- Lower cup of a bagless dust separator. Dusty air enters from below along the axis; the owner sees the level, lifts the cup out and tips it.
- Datum: the shelf it stands on, on its axis.
- Shelf: a locating ring of 70.6 mm bore, 9 mm high. Round the 28 mm air hole lies a foam gasket, 42 mm outside and 3 mm thick, to be squeezed by 1.1 mm.
- Above: a separator head with its shoulder at 128 mm. Its spigot is 105.6 mm across and reaches 14 mm down, with two snap barbs 106.9 mm across at 117 to 118 mm. A 2 mm gasket under the shoulder is to be squeezed to 1.4 mm.
- Swirl vanes reach down to 105 mm, the 48 mm bell round them to 90 mm.
- It passes a 125 mm hole on its way out.
- Holds at least 0.45 litres before dust falls back.
- 60,000 a year.

The dust level must show, so the cup is clear ABS, moulded in one piece and 110 mm across the rim. A central riser brings the air up from the gasket and ends 102 mm above the shelf, just under the vanes. Its bore narrows from 28 to 26 mm for draft.

The dust lies round the riser. About 77 cm² over 73 mm gives 0.56 litres up to the riser's top, but the air comes out under the bell's edge at 90 mm, and dust that has risen so far shuts its way. That leaves 61 mm and 0.47 litres, where 0.45 are asked. A floor 4 mm higher would leave 57 mm and 0.44 litres, 0.01 short. A foot ring about 70 mm across lifts the floor 27 mm and drops into the shelf's ring. The riser's lower end stops 1.9 mm above the shelf, which squeezes the gasket by the 1.1 mm asked.

The rim ends at 126.6 mm for the upper gasket. Inside it a groove 0.75 mm deep takes the barbs. Its upper face slopes at 45°, so the head pulls free by hand and the moulding strips off its core: 0.75 / 53 is a stretch of 1.4 %. The general wall is 2 mm.

The part in build123d (millimetres):

```python
"""Canister. The shelf it stands on lies at z = 250."""

import math
from functools import cache
from build123d import *

WALL = 2
INSIDE_R = 1
ROOT_R = 0.6
CUP_D = 110
CUP_FOOT_D = 70
CUP_Z = (253, 277, 378)  # the floor, second, lies low enough for 0.45 litres of dust under the bell's edge at z = 340
RISER_Z = 352
CUP_STEP_Z = 302
CUP_STEP = 0.8
SHELF_Z = 250
AIRWAY = 28
SQUEEZE = 1.1
SNAP_LONG = 14
SNAP_DEEP = 0.75
RIM_GASKET = (2, 1.4)


def outline(corners, r=0, grow=0):
    """A polygon with rounded corners (a third number is that corner's own radius), moved outward by grow."""
    if sum(a[0] * b[1] - a[1] * b[0] for a, b in zip(corners, [*corners[1:], corners[0]])) < 0:
        corners = corners[::-1]
    ends, edges = [], []
    for before, corner, after in zip([corners[-1], *corners], corners, [*corners[1:], corners[0]]):
        p = Vector(*corner[:2])
        u, v = (p - Vector(*before[:2])).normalized(), (Vector(*after[:2]) - p).normalized()
        turn = math.atan2(u.cross(v).Z, u.dot(v))
        out = Vector(u.Y + v.Y, -u.X - v.X).normalized()
        p += out * (grow / math.cos(turn / 2))
        radius = corner[2] if len(corner) > 2 else r
        radius = max(radius + math.copysign(1, turn) * grow, 0.6) if radius else 0
        reach = radius * math.tan(abs(turn) / 2)
        ends.append((p - u * reach, p + v * reach))
        if radius:
            edges.append(Edge.make_three_point_arc(p - u * reach, p - out * math.copysign(radius / math.cos(turn / 2) - radius, turn), p + v * reach))
    edges += [Edge.make_line(a[1], b[0]) for a, b in zip(ends, [*ends[1:], ends[0]]) if (a[1] - b[0]).length > 1e-6]
    return facing_up(Face(Wire(edges)))


def facing_up(face):
    return face if face.normal_at().Z > 0 else -face


def spun(profile, at=(0, 0), start=0, arc=360, on=Plane.XY):
    return on.location * Pos(*at) * Rot(0, 0, start) * Solid.revolve(Plane.XZ * (profile if isinstance(profile, Face) else outline(profile)), arc, Axis.Z)


def turned(profile, at=(0, 0), start=0, arc=360, on=Plane.XY, mode=Mode.ADD):
    """A revolve of (r, z) or (r, z, fillet) corners."""
    add(spun(profile, at, start, arc, on), mode=mode)


CUP_JOINT = (CUP_D / 2 - WALL, CUP_Z[2])


def groove(r, z):
    """The corners, going down, of a joint's bore: its rim bears on the gasket, and its groove takes the barbs."""
    hook = z - SNAP_LONG + 4.4
    return [(r + 0.3, z - RIM_GASKET[1]), (r, z - RIM_GASKET[1] - 1), (r - 0.1, hook), (r - 0.1 + SNAP_DEEP, hook - SNAP_DEEP), (r - 0.1 + SNAP_DEEP, hook - 1.8), (r - 0.15, hook - 4.4)]


@cache
def make_canister():
    (z0, z1, z2), r, foot = CUP_Z, CUP_D / 2, CUP_FOOT_D / 2
    low, step_r = r - 1 - CUP_STEP, CUP_STEP - 0.2
    with BuildPart() as cup:
        turned([(AIRWAY / 2, z0 - SQUEEZE), (AIRWAY / 2 + 1.8, z0 - SQUEEZE), (AIRWAY / 2 + 2.1, z1, INSIDE_R), (foot - 1.6, z1, ROOT_R), (foot - 1.3, SHELF_Z), (foot - 0.3, SHELF_Z), (foot, z1, ROOT_R),
                (low - 0.3, z1, 6), (low, CUP_STEP_Z, step_r), (low + CUP_STEP, CUP_STEP_Z), (r, z2 - RIM_GASKET[1]), *groove(*CUP_JOINT), (low + CUP_STEP - WALL, CUP_STEP_Z + WALL, step_r), (low - WALL, CUP_STEP_Z + WALL),
                (low - 0.3 - WALL, z1 + WALL, 4), (AIRWAY / 2 + 1.8, z1 + WALL, INSIDE_R), (AIRWAY / 2 + 0.9, RISER_Z), (AIRWAY / 2 - 1, RISER_Z)])
    return cup.part


result = make_canister()
```
